We need the body of a tray that catches sliced meat and fat in front of a doner machine. 150 a year.

Datum: the middle of its rear edge, in the plane of its rim, which falls 5.5° to the front.
- It stands on two straight ledges, 282 mm either side of the middle and 40 mm below the rim plane.
- A deck pours in from behind over a lip 652 mm wide. The lip ends 16 mm in front of the datum and 28 mm below it.
- A separate front piece, 1.5 mm thick, closes the tray. Its outer face is 272 mm forward, and its rim is 30 mm wide, with mitred ends that run out from 332 to 360.5 mm from the middle.
- A bin below takes the fat. Its front wall stands 249.5 to 251 mm in front of the datum, measured level. Its side walls stand 338 to 340 mm from the middle and its side rims reach 357 mm. As the bin is drawn forward, these rims rise inside the tray's outer edges to 6 mm below the rim plane, and the walls to 4.5 mm below it. They must not catch. Only the tray guides the bin sideways.

Expect a few kilos of hot meat, salt and daily washing.

The tray must take meat from a lip at the rear, drain at its low end and let the bin slide out below. I fold it from 1.5 mm 304, laser-cut, which stands salt and washing and needs no die.

The floor is 664 mm wide, so the side walls pass inside the bin's. The rear stays open, so the floor runs under the deck's lip. The front is open too, for the welded front piece. The side walls are 40 mm high, which puts the rims in the datum plane.

Each side rim runs 33 mm outward, mitred toward the front piece, and ends in a 5 mm lip turned down. The lip's inner face is 365 mm from the middle, so the rims of a centred bin pass inside it with 8 mm to spare.

The bin can shift 6.5 mm before its wall meets the tray's. Its rim then reaches 363.5 mm from the middle: it would catch the lip of a 30 mm rim by 1.5 mm, and clears this one by 1.5 mm. A bin drawn 3° askew still reaches the lips. If they were 11 mm deep they would stop it; at 5 mm its rims pass 1 mm below them.

The mitre ends at the front piece's corner, 360.5 mm from the middle and 302 mm forward, and the side rim runs on square from there to its outer edge. This leaves a gap of 1.0 mm at the wall and 0.1 mm at the tip. A plain mitre out to the side rim's own corner would gape by 3 mm at the tip, which is too wide to weld well in 1.5 mm sheet.

Five drain slots, 45 by 5 mm, lie 25 mm behind the front face, so that they drip 5 mm inside the bin's front wall. Ahead of them some 14 ml of fat stays, up to 2 mm deep, and must be wiped out at the daily wash. They are narrow enough to hold back slices. The cut edges are broken by 0.3 mm for the hands that lift it.

CAD program (CadQuery, mm):

```python
"""Front tray."""

import cadquery as cq

SKIN = 1.5
SEAM = 0.2  # gap at a folded corner
EDGE_BREAK = 0.3  # on the cut edges that a hand meets
SHORT_EDGE = 10  # reliefs are deburred too, but drawn square
BEND = SKIN  # inside radius of a fold
OUTER = BEND + SKIN

TRAY_X, TRAY_LONG, TRAY_DEEP, TRAY_RIM, TRAY_LIP = 332, 272, 40, 33, 5  # rim and lip clear a bin that is shifted or drawn askew
FRONT_RIM, FRONT_MITRE = 30, 360.5  # the welded front's rim: its width, and how far from the middle its mitred ends run out
DRAIN_Y, DRAINS = 25 - TRAY_LONG, range(-240, 241, 120)  # the tray's low end drains into the bin

end, nose = SKIN - TRAY_LONG, -TRAY_LONG - FRONT_RIM
mitre, edge = FRONT_MITRE + SEAM, TRAY_X + TRAY_RIM
lip_end = nose + 6
relief_end = lip_end - 1.5 * SKIN
rim_x = TRAY_X + BEND  # where the flat of the rim begins
rim_y = end + (nose - end) * BEND / (mitre - TRAY_X)

# half of the floor, with its wall and the bend into the rim
trough = (
    cq.Workplane("XZ")
    .moveTo(0, -TRAY_DEEP)
    .lineTo(TRAY_X - OUTER, -TRAY_DEEP)
    .radiusArc((TRAY_X, OUTER - TRAY_DEEP), -OUTER)
    .lineTo(TRAY_X, -BEND)
    .radiusArc((rim_x, 0), BEND)
    .lineTo(rim_x, SKIN)
    .radiusArc((TRAY_X - SKIN, -BEND), -OUTER)
    .lineTo(TRAY_X - SKIN, OUTER - TRAY_DEEP)
    .radiusArc((TRAY_X - OUTER, SKIN - TRAY_DEEP), BEND)
    .lineTo(0, SKIN - TRAY_DEEP)
    .close()
    .extrude(-end)
)

# the flat of the rim, relieved at the end of the lip
rim = (
    cq.Workplane("XY")
    .polyline([
        (rim_x, 0),
        (rim_x, rim_y),
        (mitre, nose),
        (edge, nose),
        (edge, relief_end),
        (edge - BEND - SKIN, relief_end),
        (edge - BEND - SKIN, lip_end),
        (edge - BEND, lip_end),
        (edge - BEND, 0),
    ])
    .close()
    .extrude(SKIN)
)

lip = (
    cq.Workplane("XZ")
    .moveTo(edge - BEND, 0)
    .radiusArc((edge, -BEND), BEND)
    .lineTo(edge, -TRAY_LIP)
    .lineTo(edge + SKIN, -TRAY_LIP)
    .lineTo(edge + SKIN, -BEND)
    .radiusArc((edge - BEND, SKIN), -OUTER)
    .close()
    .extrude(-lip_end)
)

drains = (
    cq.Workplane("XY", origin=(0, 0, -TRAY_DEEP))
    .pushPoints([(x, DRAIN_Y) for x in DRAINS])
    .slot2D(45, 5)
    .extrude(3)
)

tray = trough.union(rim).union(lip).mirror("YZ", union=True).cut(drains)


def is_cut_edge(e):
    """The long edges across the folds, and those along the foot of each lip."""
    across = abs(e.tangentAt(0).y) < 0.99
    return e.Length() > SHORT_EDGE and (across or abs(e.Center().z + TRAY_LIP) < 0.01)


# the deburring brush breaks the cut edges on both sides
result = tray.edges().filter(is_cut_edge).chamfer(EDGE_BREAK)
```
